Design the folding arm that carries a drone's rear left motor. Origin: hinge axis at the seat; x along the arm, y to its left, z up.

- Hinge: fixed collar 5.6 diameter to z = 3; above it a fixed pin, journal 10.6 diameter from z = 6.4, flange from z = 9.05. Between them 20 N presses down a 10.1 mm cam with notches of 30° flanks. It needs two opposite lobes, 1 high, along x at z = 3.1.
- Shell stops bear at y = 7.8 near x = 12 (open), and at y = -1.4 near x = 15 (folded). The shell's slot leaves the root z = 0 to 9.1, as far as 18 mm from the axis.
- Motor: axis (90, 4.5), flange 15 diameter, sunk 2 below z = 6.5. Three M1.6 screws on an 11 circle at 90°, 210° and 330°; wires leave at 150°, radius 5.8. Under the flange a bearing 6.2 across and the shaft's end reach down to z = 2.5. The bell, 18 across, turns from z = 7.3 up, the blades from z = 13.5.
- Cover meets it at z = -1.2; screw (35, 4.5). Foot screws: (101, 4.5), (81.2, 10.7), (81.2, -1.7).
- Five wires run inside and out beneath the hinge.

Loads at the motor: 12 N sideways against either stop, 1.2 N lift, 4 N landing. Rotor speed reaches 217 Hz. 100,000 a year.

Sideways load at the stop decides the root. 12 N at 78 mm is 936 N mm. A tongue 9.2 mm wide and 8.8 high, with 1.5 mm walls and roof, has a section modulus near 93 mm³, so it sees 10 MPa nominal. I take PC-ABS for toughness, and put a brace across the hollow where the nearer stop bears.

The eye is 13 mm across and 8.8 high, which leaves 0.25 mm under the flange. The cam's two lobes are moulded into its floor.

Outboard, the arm is a channel 13 mm wide with 1.1 mm walls, open below so that wires are laid in and the mould opens straight. An open channel twists easily, so four diagonal ribs 0.9 mm thick cross it. They stop at z = 2.4, and the wires run beneath. Gussets lead the tongue's walls into the bar.

The motor sits on a 1.5 mm floor. The pod has 10.4 mm radius, but the outer foot screw lies 11 mm out, so the pod runs to a point over its boss. A solid point would be about 5 mm thick beside 1.1 mm walls: it would sink, might hold voids at the screw, and would slow every shot. So it is hollowed from below to 1.1 mm walls and roof, with the boss left standing. The point's flanks leave the circle at 55° and its tip has a radius of 4 mm, which leaves 1 mm of steel between boss and outer wall; 50° and 3.2 mm would leave only 0.25 mm. Toward the motor just 0.3 mm is free, too thin for steel, so a web 3.1 mm wide ties the boss to the seat's wall. The foot screws' holes run 5.8 mm deep to core their bosses, but over the web a slight sink mark may still show. I ask the cover's designer for the same outline, with 55° and 4 mm.

The model, in build123d:

```python
"""Rear left arm."""

import functools
import math
from collections import namedtuple
from build123d import *

WALL = 1.1
RIB = 1.2
DRAFT, BOSS_DRAFT = 0.7, 1
SIDE_DRAFT = 2
FIT = 0.15  # play a side between mouldings
Screw = namedtuple("Screw", "d pilot clear head head_h boss")
SMALL = Screw(1.4, 1.1, 1.6, 2.7, 1.15, 3.2)  # thread-forming, for covers and boards
REAR_SEAM, FRONT_SEAM = 26.8, 51.8
ARM_FOLD = 116
Arm = namedtuple("Arm", "name pivot heading fold offset bottom top step tongue wire_angle screws brace")
FRONT = Arm("Front", (33, 20.5, FRONT_SEAM - 9.1), 64, ARM_FOLD, 8.5, -3.1, (10.7, 9.8), (27.5, 16), [(0, -1.5), (10, 2.6, 5), (31, 2.6), (31, 14.4), (13, 14.4, 2), (-3, 5)], 15, (37, 77), 13.4)
REAR = Arm("Rear", (-33.5, 22, REAR_SEAM - 9.1), 118, -ARM_FOLD, 4.5, -2.4, (12.4, 10.4), (22.5, 17), [(0, -1.4), (27, -1.4), (27, 7.8), (7, 7.8, 5), (-1, 5.4)], 0, (35,), 11.4)
ARMS = {arm.name: arm for arm in (FRONT, REAR)}
ARM_L, ARM_W, ARM_EDGE = 90, 13, 2.4
RAMP = (72, 79)
POD_R, POD_Z, POD_FLARE = 10.4, 6.5, {"Front": 24, "Rear": 12}
POD_POINT = (55, 4)  # the rear pods run out over the foot's outer lug: where the flanks leave the circle, radius at the tip
COVER_T = 1.2
EYE_R, EYE_H, CUP_R = 6.5, 8.8, 5.3
NECK_WALL, BRACE_Z = 1.5, 4  # the tongue bears 12 N at the motor against either stop
LATTICE_STEP, LATTICE_COUNT, LATTICE_T, LATTICE_Z = 11, 4, 0.9, 2.4  # diagonal ribs; the wires run under them
WIRE_ROOM, CUP_FLOOR, WIRE_GATE = 2, 3.1, (2.4, 5.5)
HORN, HORN_R = (-4.3, 0.6), 2  # the round that the wires bend over as the arm folds
COLLAR_D = 5.6
PIVOT_PLAY = 0.08
CAM_LOBES = 2
CAM_LIFT = 1
CAM_FLANK = 30
FOOT_SCREWS = [(11, 0), (-8.8, 6.2), (-8.8, -6.2)]
BASE_D = 15
BASE_Z = (-2, 0.4)
BASE_PCD, BASE_SCREWS, MOTOR_FLOOR = 11, (60, 180, 300), 1.5
WIRE_WAY_R, WIRE_WAY_W, WIRE_WAY_ANGLE = 5.8, 3.2, 150
BEARING_FLANGE = (6.2, 0.6)
M16_CLEAR = 1.8


def tan(degrees):
    return math.tan(math.radians(degrees))


def polar(r, degrees, x=0.0, y=0.0):
    return x + r * math.cos(math.radians(degrees)), y + r * math.sin(math.radians(degrees))


def both(half):
    """A whole plan from its left half."""
    return [*half, *((x, -y, *r) for x, y, *r in half[::-1] if y)]


def oblong(x0, x1, y0, y1, r=0.0):
    return [(x0, y0, r), (x1, y0, r), (x1, y1, r), (x0, y1, r)]


def centred(length, width, r=0.0, x=0.0, y=0.0):
    return oblong(x - length / 2, x + length / 2, y - width / 2, y + width / 2, r)


def turned(corners, degrees, x=0.0, y=0.0):
    c, s = polar(1, degrees)
    return [(x + u * c - v * s, y + u * s + v * c, *r) for u, v, *r in corners]


def outline(corners, inset=0.0, z=0.0):
    """A closed wire at height z through rounded corners, set in by inset."""
    if sum(a[0] * b[1] - a[1] * b[0] for a, b in zip(corners, corners[1:] + corners[:1])) < 0:
        corners = corners[::-1]
    points, arcs, edges = [Vector(c[0], c[1], z) for c in corners], [], []
    for k, p in enumerate(points):
        a, b = (p - points[k - 1]).normalized(), (points[(k + 1) % len(points)] - p).normalized()
        turn = math.atan2(a.cross(b).Z, a.dot(b))
        inward = Vector(-a.Y - b.Y, a.X + b.X).normalized() / math.cos(turn / 2)
        p, hand = p + inward * inset, math.copysign(1, turn)
        r = max(corners[k][2] - hand * inset, 0.2) if corners[k][2:] and corners[k][2] else 0
        run = r * math.tan(abs(turn) / 2)
        arcs.append((p - a * run, p + inward * hand * r * (1 - math.cos(turn / 2)), p + b * run))
    for (start, middle, end), (following, _, _) in zip(arcs, arcs[1:] + arcs[:1]):
        if (end - start).length > 1e-6:
            edges.append(Edge.make_three_point_arc(start, middle, end))
        if (following - end).length > 1e-6:
            edges.append(Edge.make_line(end, following))
    return Wire(edges)


def prism(corners, z0, z1, draft=0.0, inset=0.0, at=Plane.XY, below=0.0):
    """The outline at z0, drawn to z1 and leaning in by draft on the way; it runs on for below behind z0."""
    z, lean = z0 - math.copysign(below, z1 - z0), tan(draft)
    first = at * outline(corners, inset - below * lean, z)
    if not draft:
        return Solid.extrude(Face(first), at.z_dir * (z1 - z))
    return Solid.make_loft([first, at * outline(corners, inset + abs(z1 - z0) * lean, z1)], True)


def across(side_view, y0=-60.0, y1=60.0, draft=0.0, inset=0.0, below=0.0):
    """A side view (x, z) drawn from y0 to y1."""
    return prism(side_view, -y0, -y1, draft, inset, Plane.XZ, below)


def along(end_view, x0, x1, draft=0.0, inset=0.0):
    """An end view (y, z) drawn from x0 to x1."""
    return prism(end_view, x0, x1, draft, inset, Plane.YZ)


def peg(x, y, d, z0, z1, draft=0.0, at=Plane.XY):
    """A pin or boss of diameter d at z0, which narrows toward z1."""
    foot = Plane(at.from_local_coords((x, y, z0)), x_dir=at.x_dir, z_dir=at.z_dir * math.copysign(1, z1 - z0))
    h = abs(z1 - z0)
    return Solid.make_cone(d / 2, d / 2 - h * tan(draft), h, foot) if draft else Solid.make_cylinder(d / 2, h, foot)


def one(shape):
    """The solid that a boolean leaves."""
    return max(shape.solids(), key=lambda s: s.volume)


def rim(solid, upper):
    """The edges round the upper or lower face of a solid."""
    faces = [f for f in solid.faces() if f.normal_at().Z * (1 if upper else -1) > 0.8]
    return max(faces, key=lambda f: f.area).edges()


def hand(arm, side):
    """1 where the arm's t is its own y, -1 where it is mirrored."""
    return -side * int(math.copysign(1, arm.fold))


def tongue_sides(arm):
    """t of the tongue's inner and outer face."""
    return tuple(t for s, t, *_ in arm.tongue if s > 25)


def pilot(x, y, screw, z, depth):
    """The cored hole for a thread-forming screw, upward from z."""
    return peg(x, y, screw.pilot + 0.07, z, z + depth, DRAFT)


def pod_plan(arm):
    """The pod, flaring out of the arm. It is round, but for the point on a rear pod's outside."""
    neck, flare, (leave, tip) = ARM_W / 2 - 0.4, POD_FLARE[arm.name], POD_POINT
    s = -(POD_R - neck * math.cos(math.radians(flare))) / math.sin(math.radians(flare))
    corner = lambda a, b, r: (*polar(POD_R / math.cos(math.radians(a - b) / 2), (a + b) / 2), r)
    leave, tip = (leave, tip) if arm is REAR else ((90 + flare) / 3, POD_R)
    return turned(both([(s - 6, neck), (s, neck, 14), corner(90 + flare, leave, POD_R), corner(leave, -leave, tip)]), 0, ARM_L, arm.offset)


def bar_plan(arm, wide=0.0):
    """The arm between its slanted root step and the pod."""
    half, (inner, outer) = ARM_W / 2 + wide, arm.step
    slant = (inner - outer) / ARM_W * wide
    return [(inner + slant, arm.offset - half), (ARM_L - 7.5, arm.offset - half), (ARM_L - 7.5, arm.offset + half), (outer - slant, arm.offset + half, 0.7 * (not wide))]


@functools.cache
def arm_bar(name, inset=0.0):
    arm = ARMS[name]
    seam, (root_top, far_top) = arm.bottom + COVER_T, arm.top
    half = lambda z: ARM_W / 2 - (z - seam) * tan(SIDE_DRAFT)
    section = lambda top: [(arm.offset - half(-9), -9), (arm.offset + half(-9), -9), (arm.offset + half(top), top, ARM_EDGE), (arm.offset - half(top), top, ARM_EDGE)]
    end_top = root_top + (far_top - root_top) * (ARM_L - 10) / (RAMP[0] - 10)
    bar = Solid.make_loft([Plane.YZ * outline(section(top), inset, s) for s, top in ((10, root_top), (ARM_L, end_top))], True)
    ramp = across([(0, -12), (ARM_L, -12), (ARM_L, POD_Z - 0.4), (RAMP[1] + 1, POD_Z - 0.4), (RAMP[0] - 8, far_top + 8 * (far_top - POD_Z) / (RAMP[1] - RAMP[0])), (0, far_top + 12)], inset=inset)
    return one(bar & ramp & prism(bar_plan(arm, 2), seam, 16, 1, inset * 1.25, below=2 * bool(inset)))


def tongue_room(arm):
    # the hollow in the tongue, with a brace across it where the nearer stop bears
    room = prism([(s + 4 * (s > 25), t, *r) for s, t, *r in arm.tongue], 0, EYE_H - NECK_WALL, DRAFT, NECK_WALL, below=5)
    return one(room.cut(peg(0, 0, 2 * EYE_R, -6, 12, -DRAFT), prism(centred(RIB, 50, x=arm.brace), BRACE_Z, EYE_H, -BOSS_DRAFT)))


def pod_room(arm):
    """The hollow under the motor's floor; in a rear pod's point it rises to the roof, round the foot's outer boss."""
    # what stays over the floor's height: the motor seat's wall, and a web from it to the boss
    seat = [(-30, 15), *([polar(20, 32), polar(9, 32), (8.9, 1.55), (FOOT_SCREWS[0][0], 1.55)] if arm is REAR else [(20, 15)])]
    room = prism(pod_plan(arm), arm.bottom + COVER_T, POD_Z - WALL, 1, WALL, below=1)
    return one(room.cut(prism(turned(both(seat), 0, ARM_L, arm.offset), POD_Z + BASE_Z[0] - MOTOR_FLOOR, POD_Z, -DRAFT)))


def wire_gate(arm):
    """The wires' way under the eye; it opens wide where they leave."""
    (near, far), (u, v) = WIRE_GATE, HORN
    return prism(turned([(EYE_R + 2, near), (EYE_R + 2, far), (-EYE_R - 1, far), (-EYE_R - 1, v + 0.3), (u, v + 0.3), (u, near)], arm.wire_angle), -1, WIRE_ROOM)


def arm_ribs(arm):
    # diagonals stiffen the channel against twist; at the root, gussets carry the tongue's roof and walls on into the bar
    first, (inner, outer), reach = arm.screws[0] - LATTICE_STEP / 2, tongue_sides(arm), ARM_W / 2 - 0.6
    root = lambda t: arm.step[0] + (arm.step[1] - arm.step[0]) * ((t - arm.offset) / ARM_W + 0.5) + 0.7
    slant = math.degrees(math.atan2(2 * reach, LATTICE_STEP))
    ribs = [prism(turned(centred(math.hypot(LATTICE_STEP, 2 * reach), LATTICE_T), slant * (-1) ** (k + 1), first + (k + 0.5) * LATTICE_STEP, arm.offset), LATTICE_Z, 14, -0.55) for k in range(LATTICE_COUNT)]
    gussets = [((inner + outer) / 2, RIB, EYE_H - NECK_WALL, EYE_H - 0.3, arm.screws[0])]
    if arm is REAR:
        gussets += [(outer - NECK_WALL / 2, NECK_WALL - 0.1, 0.1, LATTICE_Z + 0.2, first + 3), (inner + NECK_WALL / 2 - 0.1, NECK_WALL, 0.1, 6, first + 3)]
    for t, thick, z0, z1, end in gussets:
        ribs.append(prism(oblong(root(t), end, t - thick / 2, t + thick / 2), 0, 14, -0.55) & across([(root(t) - 1, z0), (root(t) + 2, z0), (end + 0.1, z1), (end + 0.1, 15), (root(t) - 1, 15)]))
    return [rib & arm_bar(arm.name, 0.5) for rib in ribs]


def cam_ridge(clear=0.0):
    """One lobe of the detent, along x on z = 0."""
    crest, run = 0.15, 1 / tan(CAM_FLANK)
    return along([(-crest - (CAM_LIFT + 0.2) * run, -0.2), (crest + (CAM_LIFT + 0.2) * run, -0.2), (max(crest - clear * run, 0.02), CAM_LIFT + clear), (-max(crest - clear * run, 0.02), CAM_LIFT + clear)], 1, CUP_R + 0.4)


def arm_top_holes(arm):
    """What enters an arm from above: the detent's cup, the pivot's bore and the motor's seat."""
    cup = peg(0, 0, 2 * CUP_R, CUP_FLOOR, EYE_H + 1, -DRAFT).cut(*(Pos(0, 0, CUP_FLOOR) * Rot(0, 0, k * 360 / CAM_LOBES) * cam_ridge() for k in range(CAM_LOBES)))
    seat_z = POD_Z + BASE_Z[0]
    under = seat_z - MOTOR_FLOOR - 0.2
    motor = Pos(ARM_L, arm.offset) * Rot(0, 0, WIRE_WAY_ANGLE)
    seat = [peg(0, 0, BASE_D + 2 * FIT, seat_z, POD_Z + 1, -3), peg(0, 0, BEARING_FLANGE[0] + 0.4, seat_z + 1, under),
            *(peg(*polar(BASE_PCD / 2, a), M16_CLEAR, seat_z + 1, under) for a in BASE_SCREWS), prism(centred(3, WIRE_WAY_W + 0.2, 1, WIRE_WAY_R), seat_z + 1, under)]
    return [one(cup + peg(0, 0, COLLAR_D + 2 * PIVOT_PLAY + 0.04, -0.1, EYE_H)), motor * one(seat[0].fuse(*seat[1:]))]


def cover_screws(arm):
    """s and t of each cover screw, and the z at which cup and boss meet."""
    return [(s, arm.offset, arm.bottom + SMALL.head_h + 1.15) for s in arm.screws]


def foot_screws(arm):
    return [(ARM_L + s, arm.offset + t, arm.bottom + COVER_T) for s, t in FOOT_SCREWS] * (arm is REAR)


def arm_skin(arm, inset=0.0):
    seam = arm.bottom + COVER_T
    pod = prism(pod_plan(arm), seam, POD_Z - inset, 1, inset, below=2 * bool(inset))
    return [arm_bar(arm.name, inset), pod if inset else pod.fillet(0.6, rim(pod, True)), prism(arm.tongue, 0, EYE_H - inset, DRAFT, inset), peg(0, 0, 2 * (EYE_R - inset), 0, EYE_H - inset, DRAFT)]


@functools.cache
def arm_shell(name):
    arm = ARMS[name]
    with BuildPart() as shell:
        add(arm_skin(arm))
        add([arm_bar(name, WALL), tongue_room(arm), pod_room(arm), peg(0, 0, 2 * CUP_R, -1, WIRE_ROOM), wire_gate(arm)], mode=Mode.SUBTRACT)
        add([*arm_ribs(arm), peg(*turned([HORN], arm.wire_angle)[0], 2 * HORN_R, 0, WIRE_ROOM + 0.3)])
        # screw bosses
        add([*(peg(s, t, SMALL.boss - 0.1, z, 14, -DRAFT) & arm_bar(name, 0.5) for s, t, z in cover_screws(arm)), *(peg(s, t, SMALL.boss + 0.3, z, POD_Z - WALL + 0.1, -BOSS_DRAFT) for s, t, z in foot_screws(arm))])
        add([*arm_top_holes(arm), *(pilot(s, t, SMALL, z, 4.4) for s, t, z in cover_screws(arm)), *(pilot(s, t, SMALL, z, 5.8) for s, t, z in foot_screws(arm))], mode=Mode.SUBTRACT)
    return shell.part


shape = arm_shell("Rear")
arm = REAR
side = 1

with BuildPart() as piece:
    add(shape)
    if hand(arm, side) < 0:
        mirror(about=Plane.XZ, mode=Mode.REPLACE)

result = piece.part
```
